- Holds down one edge of a rubber valve flap, 1.5 mm thick and 116 mm long, in a pool cleaning robot.
- Three 2.9 x 9.5 mm screws, with 5.5 mm heads, pass strip and flap in one line, at −40, 0 and 40 mm from the middle. They need at least 5 mm of thread in the posts below.
- The flap bends along a line 5 mm from the screws, and opens up to 50°.
- The edge must stay shut between screws under light suction.
- Chlorinated water.
- Four in each robot: 24,000 a year.

Screws alone would pinch the rubber at three points and let it lift between them, so a stiff bar spreads their load. It is 110 mm long, which leaves 3 mm of flap free at each end.

The width of 8 mm covers the screw heads with 1.25 mm to spare on each side. It also ends 1 mm before the bending line, so the flap hinges on free rubber.

With 2 mm of strip and 1.5 mm of flap, a 9.5 mm screw reaches 6 mm into its post, but its point takes about 2.3 mm of that. The 3.7 mm of full thread left is 1.3 mm short of the 5 mm needed, so the screws must be changed to 2.9 x 13 mm. These reach 9.5 mm in and hold by about 7 mm of full thread; the holes in the posts at the two inlets are 11 mm deep, so they have room. Those at the two drains are 7 mm deep and open at the back, where the sharp points would stand out 2.5 mm and could scratch a hand that cleans the hull, so these posts must be made 3 mm longer, with their holes. The holes are 3.2 mm, clear of the thread.

ABS is stiff enough and stands pool water. A plain bar with three holes moulds in a simple two-part tool, with the holes formed in place.

CAD program (build123d, mm):

```python
"""Flap strip. Its face on the flap is at Z = 0, and its screws stand at X = -20: X = 0 is the middle of the opening that the flap covers."""

import math
from build123d import *

INLET_LONG = 110
STRIP_T = 2
FLAP_ROOT = -20
FLAP_SCREWS = (-40, 0, 40)
CUT = Mode.SUBTRACT


def tan(degrees):
    return math.tan(math.radians(degrees))


def rect(wide, high, r=0, at=(0, 0)):
    return [(at[0] + sx * wide / 2, at[1] + sy * high / 2, r) for sx, sy in ((1, -1), (1, 1), (-1, 1), (-1, -1))]


def outline(corners, inset=0, z=0):
    """A sketch from its corners (x, y, radius), with every side moved inward by inset."""
    spots = [Vector(c[0], c[1], z) for c in corners]
    hand = math.copysign(1, sum(a.cross(b).Z for a, b in zip(spots, spots[1:] + spots[:1])))
    turns = []
    for k, spot in enumerate(spots):
        a, b = (spot - spots[k - 1]).normalized(), (spots[(k + 1) % len(spots)] - spot).normalized()
        spot += Vector(-a.Y - b.Y, a.X + b.X) * (hand * inset / (1 + a.dot(b)))
        bend = math.atan2(a.cross(b).Z, a.dot(b))
        r = max(corners[k][2] - inset * math.copysign(1, bend * hand), 0.2) if corners[k][2:] and corners[k][2] else 0
        leg = r * math.tan(abs(bend) / 2)
        turns.append((spot - a * leg, spot + (b - a).normalized() * (r / math.cos(bend / 2) - r) if r else None, spot + b * leg))
    edges = []
    for (start, middle, end), following in zip(turns, turns[1:] + turns[:1]):
        if middle is not None:
            edges.append(Edge.make_three_point_arc(start, middle, end))
        if (following[0] - end).length > 1e-6:
            edges.append(Edge.make_line(end, following[0]))
    return Face(Wire(edges))


def tapered(corners, z0, z1, draft=1, inset=0, edge=0):
    """The sketch extruded from z0 to z1 with draft; edge rounds its far end."""
    near, far = outline(corners, inset, z0), outline(corners, inset + abs(z1 - z0) * tan(draft), z1)
    solid = Solid.make_loft([near.outer_wire(), far.outer_wire()], ruled=True) if draft else Solid.extrude(near, (0, 0, z1 - z0))
    return solid.fillet(edge, [e for e in solid.edges() if abs(e.position_at(0.5).Z - z1) < 1e-4]) if edge > 0 else solid


def turned(section):
    """A half section (r, z, radius) revolved about Z."""
    return Solid.revolve(Plane.XZ.location * outline(section), 360, Axis.Z)


def peg(d, z0, z1, at=(0, 0), draft=0.5):
    """A round boss or core pin, d across at z0 and drafted toward z1."""
    return Pos(*at) * turned([(0, z0), (d / 2, z0), (d / 2 - abs(z1 - z0) * tan(draft), z1), (0, z1)])


def rod(d, z0, z1, at=(0, 0)):
    return peg(d, z0, z1, at, 0)


def cut(*solids):
    add(list(solids), mode=CUT)


def join(*solids):
    add(list(solids))


with BuildPart() as strip:
    join(tapered(rect(8, INLET_LONG, 0, (FLAP_ROOT, 0)), 0, STRIP_T))
    cut(*[rod(3.2, 0, STRIP_T, (FLAP_ROOT, y)) for y in FLAP_SCREWS])

result = strip.part
```
